In a robot's shoulder joint, a ring of magnets has to be carried on a much thinner hollow shaft. The shaft has a Ø25.96 seat, 25 mm long, behind a collar of Ø28 × 1.5 mm; the collar's rear face is the datum. The magnet ring has a 51 mm bore and a 61.8 mm outside, and must stand from 0 to 25 mm behind the datum. A fixed seal plate begins 2 mm ahead of it. The motor passes 3.3 N·m at its peak and turns at 400 rpm, in a dry, closed housing. The yearly need is 50.

This is a spacer between Ø26 and Ø51 that has to run true and weigh little. Turned from 6061 bar, it can have bore, outside and stop face cut in one chucking.

The rim supports the magnets over their full 25 mm, but the hub grips the shaft for only 12 mm. Behind the hub the part is hollow, with a 3 mm rim, which saves about 37 g and leaves 72 g. Both fits have 0.04 mm of play for adhesive. At 3.3 N·m the hub's 980 mm² see only 0.26 MPa, so no key is needed.

A lip of Ø55 × 1.5 mm at the front stops the magnets at the datum. A Ø29 recess in the same face lets the shaft's collar sink in, so the hub seats on the collar and the lip stays 0.5 mm clear of the seal plate.

The part in CadQuery (millimetres):

```python
"""Rotor carrier."""

import cadquery as cq

LEAD_IN = 0.5
SLIP = 0.04  # off the diameter of a pilot
ROTOR_BORE = 51
STACK = (22.5, 45.5)
ROTOR_SEAT = 26
CARRIER_HUB = 12
ROTOR_OVER = 1


def make_rotor_carrier():
    """Between the shoulder's rotor and its shaft. The rear face of the shaft's collar is z = 21.5, and +z runs to the rear."""
    r = (ROTOR_BORE - SLIP) / 2
    start, end = STACK[0] - ROTOR_OVER, STACK[1] + ROTOR_OVER
    return (
        cq.Workplane("XZ")
        .polyline([
            (ROTOR_SEAT / 2, start + LEAD_IN),
            (ROTOR_SEAT / 2 + LEAD_IN, start),
            (14.5, start),
            (14.5, start - 1.5),
            (r + 2, start - 1.5),
            (r + 2, start),
            (r, start),
            (r, end - LEAD_IN),
            (r - LEAD_IN, end),
            (r - 3, end),
            (r - 3, start + CARRIER_HUB),
            (ROTOR_SEAT / 2, start + CARRIER_HUB),
        ])
        .close()
        .revolve(360, (0, 0, 0), (0, 1, 0))
    )


result = make_rotor_carrier()
```
